- Job: keep water out where a flat connector plate covers a window in a robot's cast base.
- Window: 94 × 60 mm, corner radius 11.
- Round it the base has a recess 1.0 mm deep. It measures 104 × 70 mm outside, with corner radius 16, on the same centre.
- The plate is 3 mm aluminium and lies metal to metal on the base outside the recess. Four M5 screws hold it at (±52, ±36) from the centre.
- IP67: 1 m of water, or 10 kPa. 0 to 40 °C, with splashes of cleaning water.
- The plate comes off for service, so the seal must let go of it.
- 300 a year.

The plate bottoms on the base, so the recess alone sets the squeeze. A solid rubber strip would need much of the screws' force, and could lift a 3 mm plate between them. Closed-cell EPDM foam is soft, and takes up no water through its cells.

At 1.5 mm free it is pressed to 1.0, a third of its thickness. The ring fills the recess from the window's edge outward but stops 0.3 mm short of the outer wall, which lets it drop in and gives it room to spread. That makes it 103.4 × 69.4 mm outside and 4.7 mm wide.

The screws lie outside the recess, so the ring needs no holes. It is laser-cut from sheet; 300 a year doesn't call for a cutting die. It is laid in dry, so the plate lifts off freely.

The part in build123d (millimetres):

```python
"""Socket gasket."""

from build123d import *

FOAM = 1.5
SOCKET_WINDOW = (94, 60)
WINDOW_CORNER = 11
SOCKET_SEAL = 5


def socket_window(wider=0):
    """Length, width and corner radius of the window behind the sockets, or of an outline that much wider all round."""
    return *(side + 2 * wider for side in SOCKET_WINDOW), WINDOW_CORNER + wider


def plate(outline, thickness):
    with BuildPart() as flat:
        extrude(outline, thickness, dir=(0, 0, 1))
    return flat.part


with BuildSketch() as gasket:
    RectangleRounded(*socket_window(SOCKET_SEAL - 0.3))
    RectangleRounded(*socket_window(), mode=Mode.SUBTRACT)

result = plate(gasket.face(), FOAM)
```
